- Stiff carrier for the keypad and display of a bench instrument. It also clamps the plastic bezel to the chassis.
- Datum: middle of the keypad, seen from the front.
- Lies in a bezel recess whose floor measures 181.5 x 67.5 mm.
- In front: a flat keypad circuit, 1 mm thick, glued over the face all round the pane. Keys are pressed with 5 N.
- Also in front: a clear pane, 97.4 x 24.4 mm, centred at (-27.5, 10), which needs support round its edge. The visible window is 91 x 18 mm.
- Behind: a display board with M2.5 screws at (-27.5 ±56.5, 10 ±15.5), 10 mm behind this part's front face.
- The circuit's plug passes back through a 22 x 13 mm bezel opening at (12, -20).
- Bezel and chassis wall, 3.2 mm together, have 4 mm holes at (±72, ±28).
- Dry room, 0 to 40 °C; 1,500 a year.

Everything on the front face must lie flat, so no screw head may stand there. That points to a metal sheet with studs and standoffs pressed in flush from the front. 5052-H32 aluminium is soft enough for steel fasteners to bite, and 1.2 mm is enough for M3 studs, which commonly ask for about 1 mm.

The blank is laser cut to 180 x 66 mm, which leaves 0.75 mm all round in the recess. Four 3 mm holes take the clamping studs and four 4.2 mm holes the display's standoffs; these are drilled, because a pressed fastener needs a true hole.

The window opening is 94 x 21 mm. That is 1.5 mm wider on each side than the visible window, so its edge stays hidden, and still leaves the pane a 1.7 mm ledge. A 22 x 13 mm slot passes the plug.

CAD program (CadQuery, mm):

```python
"""Backing plate."""

import cadquery as cq

CLINCH_HOLE = 4.2
STUD_HOLE = 3
PAD_W = 180
PAD_H = 66
PAD_R = 1
PLATE_T = 1.2
WINDOW, WINDOW_W, WINDOW_H, WINDOW_R = (-27.5, 10), 91, 18, 2
LEDGE_MARGIN = 1.5
TAIL, TAIL_W, TAIL_H = (12, -20), 22, 13
STUDS = [(x, y) for x in (-72, 72) for y in (-28, 28)]
LCD_HOLES = [(x, y) for x in (-56.5, 56.5) for y in (-15.5, 15.5)]
LCD_POSTS = [(WINDOW[0] + x, WINDOW[1] + y) for x, y in LCD_HOLES]


def keypad_layer(thickness, margin=None):
    """A layer of the keypad, its opening larger than the visible window by the margin on each side. A nest registers the layers by their outline."""
    layer = cq.Workplane("XY").rect(PAD_W, PAD_H).extrude(thickness).edges("|Z").fillet(PAD_R)
    if margin is not None:
        window = (
            cq.Workplane("XY")
            .center(*WINDOW)
            .rect(WINDOW_W + 2 * margin, WINDOW_H + 2 * margin)
            .extrude(thickness)
            .edges("|Z")
            .fillet(WINDOW_R)
        )
        layer = layer.cut(window)
    return layer


result = (
    keypad_layer(PLATE_T, LEDGE_MARGIN)
    .faces(">Z")
    .workplane(origin=(0, 0, 0))
    .pushPoints([TAIL])
    .rect(TAIL_W, TAIL_H)
    .cutThruAll()
    .pushPoints(LCD_POSTS)
    .hole(CLINCH_HOLE)
    .pushPoints(STUDS)
    .hole(STUD_HOLE)
)
```
